- Job: closes the nose of a small robot forklift and carries the foot of its mast.
- Datum: centre of the mast foot's seat, on the front face.
- Mast foot: a flat strip 56 mm wide and 15 mm high, held by one M4 screw at the datum.
- Chassis sides: inner faces 116 mm apart; one M4 screw in each, 11 mm behind the datum and level with it, tightened to 2 N m (about 2,500 N).
- Openings for two 14 mm lamps, which the builder may add, 36 mm either side of the datum.
- Room: the cab starts 21 mm above the datum; the clearance line is 24 mm below it; 35 mm is free behind.
- Load: up to 0.9 N m from the mast, about the cross axis, and pushes straight back when the forks hit a wall.
- Indoor use, 500 a year.

A push on the mast arrives at mid-span, between two screws 116 mm apart. A flat 40 × 2 mm strip has a second moment of only 27 mm⁴ there. Folding a 15 mm flange back along the top and bottom raises it to about 2,400 mm⁴ and closes the nose as well.

The piece is laser cut from 2 mm 5052-H32, which folds at a 2 mm inside radius, then anodised. The flanges and the two side ears leave the corners open, so each fold clears the next and nothing needs welding.

At 40 mm high, it stays 1 mm below the cab. The ears are 32 mm wide. With one screw a side, the plate keeps its angle by friction: 2 × 2,500 N × 0.2 × 3 mm = 3 N m, against 0.9 N m from the mast.

The part in FreeCAD (millimetres):

```python
"""Front plate. A shallow box with open corners: two ears, and a flange along the top and the bottom.
It lies on its front face with the datum at the origin: x runs across the truck, y up and z to the rear."""

import FreeCAD as App
import Part
from FreeCAD import Vector

T = 2
BEND_R = 2
HOLE = 4.5  # M4 clearance
CORNER_R = 1.5
BEND_OUT = BEND_R + T
WIDTH = 120
INSIDE = WIDTH - 2 * T
EAR = 11  # from the plate's front face to the holes in its ears
BRACKET_W = 20
FRONT_H = 40
FRONT_EAR_R = 12
FRONT_FLANGE = 15  # folded back along the front plate's top and bottom
LAMP_D = 14
LAMP_Y = 36
# span, width, ear, tip, corner, holes
FRONT_EARS = (INSIDE, FRONT_H - 2 * BEND_OUT, EAR, BRACKET_W / 2, FRONT_EAR_R, (0,))
FRONT_FLANGES = (FRONT_H, INSIDE - 2 * BEND_OUT, FRONT_FLANGE, 0, CORNER_R, ())


def rounded_block(span, width, bottom, top, radius):
    """A block centred on the z axis, with its two lower edges along y rounded."""
    block = Part.makeBox(span, width, top - bottom, Vector(-span / 2, -width / 2, bottom))
    edges = [e for e in block.Edges
             if abs(e.CenterOfMass.y) < 0.01 and abs(e.CenterOfMass.z - bottom) < 0.01]
    return block.makeFillet(radius, edges)


def channel(span, width, ear, tip, corner, holes):
    """A strip bent to a U: its web lies on z = 0 and its ears run along +z."""
    height = ear + tip
    strip = rounded_block(span, width, 0, height, BEND_OUT)
    strip = strip.cut(rounded_block(span - 2 * T, width, T, height, BEND_R))
    corners = [e for e in strip.Edges
               if abs(e.CenterOfMass.z - height) < 0.01
               and abs(abs(e.CenterOfMass.y) - width / 2) < 0.01]
    strip = strip.makeFillet(corner, corners)
    for y in holes:
        strip = strip.cut(Part.makeCylinder(HOLE / 2, span + 2, Vector(-span / 2 - 1, y, ear), Vector(1, 0, 0)))
    return strip


ears, flanges = channel(*FRONT_EARS), channel(*FRONT_FLANGES)
plate = ears.fuse(flanges.rotated(Vector(0, 0, 0), Vector(0, 0, 1), 90))
plate = plate.cut(Part.makeCylinder(HOLE / 2, T + 2, Vector(0, 0, -1)))
for x in (-LAMP_Y, LAMP_Y):
    plate = plate.cut(Part.makeCylinder(LAMP_D / 2, T + 2, Vector(x, 0, -1)))

result = plate.removeSplitter()
Part.show(result)
```
